Handle for a drive tray, 200,000 a year: it pulls the tray home against 40 N and pushes it out at least 3.5 mm. Datum: midway between the tray's rails, at their front ends and mid-height; y runs rearward.

It turns on a vertical 1.93 mm pin at x 32.8, y 2.2, between cheeks 9.7 mm apart, and opens 65°. A spring of 4.0 mm inside diameter surrounds the pin; its leg presses on the handle's back at x 24 and swings it the first 20° open. The bay's right wall starts at x 38.3 to 38.6, y −1; its slot, y 1.1 to 7.1, is 5 mm high. Opened, the handle must stay inside x 45.

Shut, its free end rests on the front body at y −3.6, x −15, and a latch hook 6 mm high holds it, with its holding face at y −2.5 from x −16.9 to −15.3. Behind y −3.6 the front body is open, 11.7 mm high between x −15.5 and 29.9. Left of x −15.5 its face slants forward, to y −7 at the post at x −19.6 that ends the handle's room, and the opening narrows to 8 mm there. Height at most 15 mm; front no further than y −11. A hand may push 30 N about 50 mm from the pin. Air, 0.5 l/s, passes between x −15 and 13.

A jammed tray sets the material. Thirty newtons at 50 mm put 205 N on a claw 7.3 mm from the pin, and its root, 3.2 mm thick and about 3.2 mm deep, sees 165 MPa. That rules out plastic, so the lever is zinc, hot-chamber die cast, then copper and nickel plated.

The claw sits on a slim hub and pulls on the slot's front edge. A heel at the right end pushes on the bay's edge as the lever opens, and moves the tray 4.4 mm. The lip before it swings to x 44.7.

Four windows, about 189 mm² at their narrow end, pass the air. A box behind them stiffens the face and carries the catch: the hook enters a side window and overlaps its rear wall by about 1.25 mm.

Two pockets core the back near the pivot, and the spring's leg bears on the rib between them. The bore is reamed to 2.0 mm, with room for plating.

The part in CadQuery (millimetres):

```python
"""Lever."""

from math import radians, tan
import cadquery as cq

DRAFT = 1
PLAY = 0.2
SNUG = 0.05  # the play of what locates
BAY_W = 70.2
RAIL_H = 15
TOP = RAIL_H / 2
FLANGE_FRONT = 9
STRIP_T = 0.15
BEZEL_FRONT = -7
BEZEL_BACK = FLANGE_FRONT - STRIP_T
WALL = 1.4
WALL_Y = BEZEL_BACK - WALL
POST_X, SLANT_X, SHUT_Y = -19.6, -15.5, -3.6
PAWL_H = 6
HOOK_Y = (-4.5, -2.5)
CATCH_Y, CATCH_H = (HOOK_Y[0] - 0.3, HOOK_Y[1] + PLAY + SNUG), PAWL_H + 1.4
PIVOT = (32.8, 2.2)
LEVER_RIGHT, LEVER_FRONT, VENT_FACE, TIP_X = 37.8, -8.8, -5.6, POST_X + 0.3
LEVER_FACE = [(TIP_X + 0.1, LEVER_FRONT), (-17, LEVER_FRONT), (-14.2, VENT_FACE), (11.4, VENT_FACE), (15.3, LEVER_FRONT), (LEVER_RIGHT, LEVER_FRONT)]
HEEL = (36.8, -7.3)  # the step behind the lever's lip; the corner behind it bears on the bay and pushes the tray out
LEVER_BACK = [(LEVER_RIGHT, SHUT_Y), (SLANT_X + 0.3, SHUT_Y), (TIP_X, BEZEL_FRONT)]
LEVER_CROWN = [(SHUT_Y, 7.3), (-6.2, 6.95), (LEVER_FRONT, 5.9)]
GRILLE_X, GRILLE_Z, GRILLE_BACK, GRILLE_LEAD = (-16.6, 14.4), 5.5, -1, 0.3
PANE_X, PANE_Z = [(-14.6, -9.7), (-8, -2.2), (-0.5, 5.3), (7, 12.8)], 4.8
TAG_X, TAG_Z, TAG_DEPTH, TAG_CORNER = (21, 36.8), 4.7, 0.3, 1.6
CORE_X, CORE_DEPTH = ((16, 23), (25, 28.6)), 3.4
HUB_D, HUB_H = 6, 3.2  # a slim arm, cast with the lever
ARBOR_D, ARBOR_H = 3.6, 9.5
CLAW = [(1, -1.1), (7.8, -1.1), (7.8, 0.3), (1, 2.8)]
CLAW_TIP = PIVOT[0] + CLAW[1][0]
PIN_HOLE = 2


def across(y):
    """The plane at y, seen from the front; a positive extrusion comes forward."""
    return cq.Workplane("XZ", origin=(0, y, 0))


def span(u, v, r):
    """A rounded rectangle, from its limits along both axes."""
    return (
        cq.Sketch()
        .push([(sum(u) / 2, sum(v) / 2)])
        .rect(u[1] - u[0], v[1] - v[0])
        .reset()
        .vertices()
        .fillet(r)
    )


def both_ways(half):
    """The points of an upper half, followed by their mirror images."""
    return half + [(u, -v) for u, v in reversed(half)]


def crowned(crown):
    """The lever's side view, arched above and below, as a bar across the tray."""
    points = both_ways(crown)
    return (
        cq.Workplane("YZ", origin=(-BAY_W, 0, 0))
        .moveTo(*points[0])
        .threePointArc(points[1], points[2])
        .lineTo(*points[3])
        .threePointArc(points[4], points[5])
        .close()
        .extrude(2 * BAY_W)
        .edges("|X and <Y")
        .fillet(0.7)
    )


def lever_panes():
    panes = [span(x, (-PANE_Z, PANE_Z), 0.8) for x in PANE_X]
    return across(LEVER_FRONT).placeSketch(*panes).extrude(LEVER_FRONT - GRILLE_BACK, taper=1.5)


def catch_pocket():
    """The window in the lever's free end that the hook enters."""
    return (
        cq.Workplane("YZ", origin=(POST_X, 0, 0))
        .placeSketch(span(CATCH_Y, (-CATCH_H / 2, CATCH_H / 2), 0.3))
        .extrude(PANE_X[0][0] + 1 - POST_X, taper=DRAFT)
    )


def lever_cores():
    """Two pockets in the lever's back; the spring bears on the rib between them."""
    cores = [span(x, (-GRILLE_Z, GRILLE_Z), 1.2) for x in CORE_X]
    return (
        across(SHUT_Y)
        .placeSketch(*cores)
        .extrude(CORE_DEPTH, taper=5)
        .faces("<Y")
        .edges()
        .fillet(0.5)
    )


def hub_relief():
    """The room round the hub and behind the heel, which widens upward and downward."""
    def section(z):
        grow = z * tan(radians(DRAFT))
        left, right, rear = PIVOT[0] - HUB_D / 2 - PLAY - grow, CLAW_TIP + 2, WALL_Y
        return [(left, SHUT_Y - grow), (HEEL[0] - grow, SHUT_Y - grow), (HEEL[0] - grow, HEEL[1] - grow),
                (right, HEEL[1] - grow), (right, rear), (left, rear)]

    upper = (
        cq.Workplane("XY")
        .polyline(section(0)).close()
        .workplane(offset=TOP)
        .polyline(section(TOP)).close()
        .loft(ruled=True)
    )
    return upper.union(upper.mirror("XY"))


drilled = True

px, py = PIVOT
part = cq.Workplane("XY", origin=(0, 0, -TOP)).polyline(LEVER_FACE + LEVER_BACK).close().extrude(RAIL_H)
for corners, r in ((LEVER_FACE[2:4], 3), (LEVER_FACE[4:5], 1.5), (LEVER_FACE[:2] + LEVER_FACE[5:], 0.5)):
    part = (
        part.edges("|Z")
        .filter(lambda e: any(abs(e.Center().x - x) < 0.001 and abs(e.Center().y - y) < 0.001 for x, y in corners))
        .fillet(r)
    )
part = part.intersect(crowned(LEVER_CROWN))

# Grille: a box behind the face, four panes, and the catch
grille = (
    across(HOOK_Y[0] - 0.5)
    .polyline(both_ways([(GRILLE_X[0], GRILLE_Z - 0.6), (GRILLE_X[0] + 1.4, GRILLE_Z), (GRILLE_X[1], GRILLE_Z)]))
    .close()
    .extrude(HOOK_Y[0] - 0.5 - GRILLE_BACK, taper=DRAFT)
    .faces(">Y")
    .edges("|X")
    .chamfer(GRILLE_LEAD)
)
part = part.union(grille).cut(lever_panes()).cut(catch_pocket())

# Sunk field for a capacity label
tag = (
    across(LEVER_FRONT)
    .polyline([(TAG_X[0], TAG_Z), (TAG_X[0], TAG_CORNER - TAG_Z), (TAG_X[0] + TAG_CORNER, -TAG_Z), (TAG_X[1], -TAG_Z), (TAG_X[1], TAG_Z)])
    .close()
    .extrude(-TAG_DEPTH)
    .edges("|Y")
    .fillet(0.5)
)
part = part.cut(tag).cut(lever_cores()).cut(hub_relief())

# Hub, the spring's arbor, and the claw that enters a slot in the maker's own bay
hub_plane = cq.Workplane("XY", origin=(px, py, -HUB_H / 2))
root = py - SHUT_Y + PLAY
arm = hub_plane.center(0, -root / 2).rect(HUB_D, root).extrude(HUB_H)
boss = hub_plane.circle(HUB_D / 2).extrude(HUB_H)
claw = hub_plane.polyline(CLAW).close().extrude(HUB_H).edges("|Z and >X").fillet(0.5)
part = part.union(arm.union(boss).union(claw))

arbor = cq.Workplane("XY", origin=(px, py, 0)).circle(ARBOR_D / 2 + 0.05).extrude(ARBOR_H / 2, taper=DRAFT)
part = part.union(arbor).union(arbor.mirror("XY"))
if drilled:
    part = part.cut(cq.Workplane("XY", origin=(px, py, -TOP)).circle(PIN_HOLE / 2).extrude(RAIL_H))

result = part
```
